- Leads heat from the back of a small circuit board into the metal cover above it.
- Gap between board and cover: 1.2 mm nominal, varying with castings and board thickness.
- The cover has a flat pedestal there, 7 x 10 mm; the board's hot area lies under its middle.
- Heat to pass: about 0.4 W, with only a few kelvin lost.
- The board is 1.0 mm thick and carries optics on its other face, so it must not be pushed hard.
- It must stay put while the cover is swung shut over it.
- Case at 0 to 70 °C. Yearly need: 100,000.

A gap that varies, over a board that must not bend, needs something soft: a filled silicone gap filler of 3 W/mK. At 1.5 mm thick it is squeezed by a fifth in the 1.2 mm gap, so it still touches both faces when the parts are a little off size.

An area of 6 x 9 mm stays inside the pedestal by 0.5 mm on each edge. Squeezed, it has 0.0012 / (3 x 54e-6) = 7.4 K/W, so 0.4 W costs 3 K.

One face is self-adhesive and holds it on the board while the cover closes. The plain outline with 0.8 mm corners is cut from sheet by a steel-rule die.

The model, in CadQuery:

```python
"""Thermal pad."""

import cadquery as cq

THERMAL_L = 6
THERMAL_W = 9
THERMAL_R = 0.8
THERMAL_T = 1.5
length = THERMAL_L
width = THERMAL_W
thickness = THERMAL_T

result = (
    cq.Workplane("XY")
    .rect(length, width)
    .extrude(thickness)
    .edges("|Z")
    .fillet(THERMAL_R)
)
```
